A gearbox 20 mm wide needs 200,000 of these wheels a year, to carry 0.24 N m at stall and 880 rpm in grease, driven at 4.55:1 by an 11-tooth pinion of module 0.3, shift 0.45 and tip 4.1 mm, 9.25 mm from the wheel's axis. Heights are from the fixed step below the wheel: the driving teeth span -0.1 to 2.0, and directly above them, on the same axis, a 6.8 mm pinion starts at 2.05. On the wheel's own axis a fixed tower rises inside it, 7.4 mm across up to 1.9 and 4.9 across up to 3.45, while the hard shaft that it must drive offers a 4.03 mm toothed stub from 3.55 up to a shoulder at 4.9.

The teeth must run low and the shaft can be gripped only above the tower, so the wheel becomes a hat. Its 50 teeth sit on a brim 1.3 mm thick, 15.5 mm across, which passes 0.35 mm under the neighbouring pinion. Above the brim the body narrows to 10.6 mm and clears that pinion by 0.55 mm.

The hollow is 8.4 mm wide, 0.5 mm clear of the tower all round, and leaves a 1.1 mm wall. A 1.2 mm web at the top holds the shaft and stays 0.25 mm above the tower.

It is turned from 420 stainless, hobbed on the brim and hardened against wear. The stub is hard too, so its teeth cannot bite; the joint has to hold by friction. The bore is therefore ground to 4.00 mm after hardening, which gives 0.03 mm of interference and removes the distortion of heat treatment. A chamfer at the bore's upper mouth leads the stub in.

CAD program (CadQuery, mm):

```python
"""Second wheel. Z = 0 is the underside of the brim, 0.4 above the fixed step from which the brief gives its heights."""

import math
import cadquery as cq

LEAD_IN = 0.3


class Gear:
    def __init__(self, module, teeth, shift, tip, backlash, angle=20):
        self.module = module
        self.teeth = teeth
        self.shift = shift
        self.tip = tip
        self.backlash = backlash
        self.angle = angle


WHEEL_2 = Gear(0.3, 50, -0.1, 15.5, 0.03)
WHEEL_CHAMFER = 0.1
BORE_CHAMFER = 0.1
WHEEL_2_BORE = 4
WHEEL_2_T = 1.3
HAT_D = 10.6
HAT_BORE = 8.4
HAT_H = 4.5
HAT_WEB = 1.2


def polar(radius, angle):
    return radius * math.cos(angle), radius * math.sin(angle)


def turned(*points):
    """Round piece from the (diameter, z) corners of its half section."""
    return cq.Workplane("XZ").polyline([(d / 2, z) for d, z in points]).close().revolve(360, (0, 0, 0), (0, 1, 0))


def root_d(gear):
    return gear.module * (gear.teeth - 2.5 + 2 * gear.shift)


def half_tooth(gear, radius):
    """Half the angle that a tooth takes at this radius."""
    pressure, pitch_r = math.radians(gear.angle), gear.module * gear.teeth / 2
    here = math.acos(min(1, pitch_r * math.cos(pressure) / radius))
    at_pitch = (math.pi / 2 + 2 * gear.shift * math.tan(pressure)) / gear.teeth - gear.backlash / (2 * pitch_r)
    return at_pitch + (math.tan(pressure) - pressure) - (math.tan(here) - here)


def tooth_gaps(gear, height):
    """The gaps between a gear's teeth; a tooth stands on +X."""
    root, tip = root_d(gear) / 2, gear.tip / 2 + 0.02
    foot = root + gear.module / 4
    step = 2 * math.pi / gear.teeth
    low, high = [
        [polar(r, step / 2 + side * (step / 2 - half_tooth(gear, r))) for r in (foot, 0.6 * foot + 0.4 * tip, tip)]
        for side in (-1, 1)
    ]
    gap = (
        cq.Workplane("XY")
        .moveTo(*low[0])
        .threePointArc(low[1], low[2])
        .lineTo(*polar(tip + gear.module, step / 2))
        .lineTo(*high[2])
        .threePointArc(high[1], high[0])
        .threePointArc(polar(root, step / 2), low[0])
        .close()
        .extrude(height)
        .val()
    )
    return cq.Workplane("XY").polarArray(0, 0, 360, gear.teeth).eachpoint(lambda loc: gap.moved(loc))


hollow = HAT_H - HAT_WEB
wheel = turned(
    (WHEEL_2.tip - 2 * WHEEL_CHAMFER, 0),
    (WHEEL_2.tip, WHEEL_CHAMFER),
    (WHEEL_2.tip, WHEEL_2_T),
    (HAT_D, WHEEL_2_T),
    (HAT_D, HAT_H - LEAD_IN),
    (HAT_D - 2 * LEAD_IN, HAT_H),
    (WHEEL_2_BORE + 2 * BORE_CHAMFER, HAT_H),
    (WHEEL_2_BORE, HAT_H - BORE_CHAMFER),
    (WHEEL_2_BORE, hollow),
    (HAT_BORE, hollow),
    (HAT_BORE, LEAD_IN),
    (HAT_BORE + 2 * LEAD_IN, 0),
)

result = wheel.cut(tooth_gaps(WHEEL_2, WHEEL_2_T))
```
